Top plate of a robot test cell. Datum: middle of the frame's front, x right, y rearward, mm.

Frame, 1,200 by 800, M8 threads: (0, 25/775), (±575, 75/505/725), (±525, 25/775), (±150, 650).

On top:
- arm at (0, 650): M10 on a 150 square, 6 mm pins (−58, 570/730), tilting torque 135 N m;
- fixture: M8 (−203/347, 95/445), 8 mm pins (−203/347, 270);
- gauge: M8 (308, 170);
- guard: M8 (±580, 150/620), (±350, 780);
- hood: M5 (215/381, 557/743).

Below, M5: (±507, 340/500/660) for cable holders, (60, 480) for the earth lead.

Cable holes: 80 at (320, 650), 24 at (532, 732), 10 at (122, 60).

A guard door slides past, inner face y = −33.8. Keep the gap below 8, except where its fittings pass: to y = −22, 19 wide, at x = −203 and 228; to y = −19 beyond x = ±522. Guard posts fill the front beyond x = ±560, up to y = −10.

I choose 20 mm aluminium plate, laser-cut, then drilled, tapped and reamed in one jig so that arm and fixture keep their places to each other. It is anodised, but for the earth lead's seat round (60, 480) on the underside: that is masked, as the coat insulates.

The arm's screws set the thickness: M10 gets 20 mm of thread, two diameters. Bending is small. 135 N m over the pads at x = ±150 makes 450 N; on the 75 mm from pad to arm screw that is 34 N m, or about 2.8 MPa across the arm's foot.

The frame screws are countersunk, which leaves the top clear.

The front edge runs out to y = −26, just under 8 mm from the door. Two notches, 26 wide, step back to −19 for the door's small fittings. Beyond x = ±519 the edge lies at −17, and beyond ±558 at 0, clear of the posts. These steps open the gap to 15 and 17 mm, so the arm has to keep its distance there.

CAD program (CadQuery, mm):

```python
"""Table."""

import math
import cadquery as cq

PITCH = {2.5: 0.45, 3: 0.5, 4: 0.7, 5: 0.8, 6: 1, 8: 1.25, 10: 1.5, 12: 1.75, 16: 1.5}
CORE = {2.5: 2.05, 3: 2.5, 4: 3.3, 5: 4.2, 6: 5, 8: 6.8, 10: 8.5, 12: 10.2, 16: 14.5}
CLEAR = {2.5: 2.9, 3: 3.4, 4: 4.5, 5: 5.5, 6: 6.6, 8: 9, 10: 11}
SUNK_HEAD = 2.24  # head of an ISO 10642 screw, in diameters
DRILL_POINT = 118
TAP_RUN_OUT = 2.5  # pitches of core hole under a thread
REAM_STOCK, REAM_RUN_OUT = 0.15, 0.6
SIDES = (-1, 1)


def grid(us, vs):
    return [(u, v) for u in us for v in vs]


def shifted(spots, by):
    return [(u + by[0], v + by[1]) for u, v in spots]


def both(size, middle=0):
    return (middle - size, middle + size)


def drilled(size, deep):
    return [(size / 2, -deep), (0, -deep - size / 2 / math.tan(math.radians(DRILL_POINT / 2)))]


def spin(profile):
    """Revolves a profile of (radius, height) about z."""
    return cq.Workplane("XZ").polyline(profile).close().revolve(360, (0, 0), (0, 1))


def tapped(m, reach):
    """The room of a blind thread for a screw that goes in so far, under a mouth at z = 0."""
    depth = math.ceil(2 * (reach + 2 * PITCH[m])) / 2
    return spin([(0, 0), (m / 2, 0), (m / 2, -depth), (CORE[m] / 2, -depth), *drilled(CORE[m], depth + TAP_RUN_OUT * PITCH[m])])


def reamed(d, depth):
    """The room of a blind pin hole, under a mouth at z = 0."""
    return spin([(0, 0), (d / 2, 0), (d / 2, -depth - REAM_RUN_OUT), *drilled(d - REAM_STOCK, depth + REAM_RUN_OUT)])


def machine(body, spots, room):
    """Takes the room of a feature out of the body at each spot of its workplane."""
    return body.pushPoints(spots).cutEach(lambda loc: room.val().moved(loc), True)


LOCATING_SHANK = 10
FOOT_BOLTS = 150
BASE_BOLTS = grid(both(FOOT_BOLTS / 2), both(FOOT_BOLTS / 2))
BASE_PINS = grid([58], both(80))
WIDTH = 1200
DEPTH = 800
HALF = WIDTH / 2
SQUARE = 50
PAD_L = 100
LEG_X, LEG_YS = HALF - SQUARE / 2, (SQUARE / 2, DEPTH - SQUARE / 2)
CROSS_X = 150
SIDE_PAD_Y = 505
CORNER_HOLES = [(SQUARE / 2, PAD_L - SQUARE / 2), (PAD_L - SQUARE / 2, SQUARE / 2)]
LARGE_BUNDLE = 34
TIE_BASE = 3


def tie_centre(bundle):
    """How far a holder's bundle lies beside its screw, and over its seat."""
    return bundle / 2 + 7, bundle / 2 + TIE_BASE - 0.5


TABLE_T = 20
ARM_AT = (0, 650)
FIXTURE_AT = (72, 270)
FIXTURE_SCREWS, FIXTURE_PINS = grid(both(275), both(175)), grid(both(275), [0])
RING_AT = (236, -100)
HOOD_X = (190, 406)
HOOD_D = 160
HOOD_SCREWS = grid((HOOD_X[0] + 25, HOOD_X[1] - 25), both(HOOD_D / 2 + 13))
CABLE_HOLE, CORNER_HOLE, SENSOR_HOLE = ((320, ARM_AT[1]), 80), ((532, 732), 24), ((122, 60), 10)
TABLE_EARTH = (60, 480)
TABLE_TIE_X, TABLE_TIE_YS = CORNER_HOLE[0][0] - 1 - tie_centre(LARGE_BUNDLE)[0], (340, 500, 660)  # cable holders under both sides
SWITCH_XS, ACTUATOR_X = (-226, 205), 23
APRON, APRON_HALF, APRON_NOTCH, APRON_END = 26, (519, 558), (13, 19), 17
APRON_NOTCHES = [(x + ACTUATOR_X + side * APRON_NOTCH[0], y, 2) for x in SWITCH_XS for side in SIDES for y in (-APRON, -APRON_NOTCH[1])[::-side]]
APRON_SIDE = [(APRON_HALF[0], -APRON, 2), (APRON_HALF[0], -APRON_END, 2), (APRON_HALF[1], -APRON_END, 2), (APRON_HALF[1], 0, 1), (HALF, 0, 3), (HALF, DEPTH, 3)]
TABLE_OUTLINE = APRON_NOTCHES + APRON_SIDE + [(-x, y, r) for x, y, r in APRON_SIDE[::-1]]
PROFILE = 40
GUARD_X = HALF - PROFILE / 2
REAR_Y = DEPTH - PROFILE / 2
SIDE_SILL_BOLTS, REAR_SILL_BOLTS = (150, 620), both(350)
TABLE_PADS = [(0, y) for y in LEG_YS] + grid(both(LEG_X), [SIDE_PAD_Y]) + grid(both(CROSS_X), [ARM_AT[1]])
TABLE_SCREWS = TABLE_PADS + [(s * (HALF - u), y) for s in SIDES for u, v in CORNER_HOLES for y in (v, DEPTH - v)]

# plate, with its corners rounded
flat = cq.Workplane("XY").polyline([(x, y) for x, y, r in TABLE_OUTLINE]).close().extrude(TABLE_T)
for radius in (1, 2, 3):
    corners = [(x, y) for x, y, r in TABLE_OUTLINE if r == radius]
    flat = (
        flat.edges("|Z")
        .filter(lambda e: any(math.hypot(e.Center().x - x, e.Center().y - y) < 0.01 for x, y in corners))
        .fillet(radius)
    )

# screws and openings through the table
flat = (
    flat.copyWorkplane(cq.Workplane("XY", origin=(0, 0, TABLE_T)))
    .pushPoints(TABLE_SCREWS)
    .cskHole(CLEAR[8], SUNK_HEAD * 8 + 0.1, 90)
)
for spot, d in (CABLE_HOLE, CORNER_HOLE, SENSOR_HOLE):
    flat = flat.pushPoints([spot]).hole(d)
flat = (
    flat.pushPoints(shifted(BASE_BOLTS, ARM_AT))
    .hole(10)
    .pushPoints(shifted([*FIXTURE_SCREWS, RING_AT], FIXTURE_AT) + grid(both(GUARD_X), SIDE_SILL_BOLTS) + grid(REAR_SILL_BOLTS, [REAR_Y]))
    .hole(8)
)

# blind pin holes and threads from above
flat = machine(flat, shifted([(-x, y) for x, y in BASE_PINS], ARM_AT), reamed(6, 12))
flat = machine(flat, shifted(FIXTURE_PINS, FIXTURE_AT), reamed(8, LOCATING_SHANK))
flat = machine(flat, shifted(HOOD_SCREWS, (0, ARM_AT[1])), tapped(5, 8.5))

# earth and cable holders, from below
flat = machine(
    flat.copyWorkplane(cq.Workplane("XY")),
    [TABLE_EARTH, *grid(both(TABLE_TIE_X), TABLE_TIE_YS)],
    tapped(5, 9).rotate((0, 0, 0), (1, 0, 0), 180),
)

result = flat
```
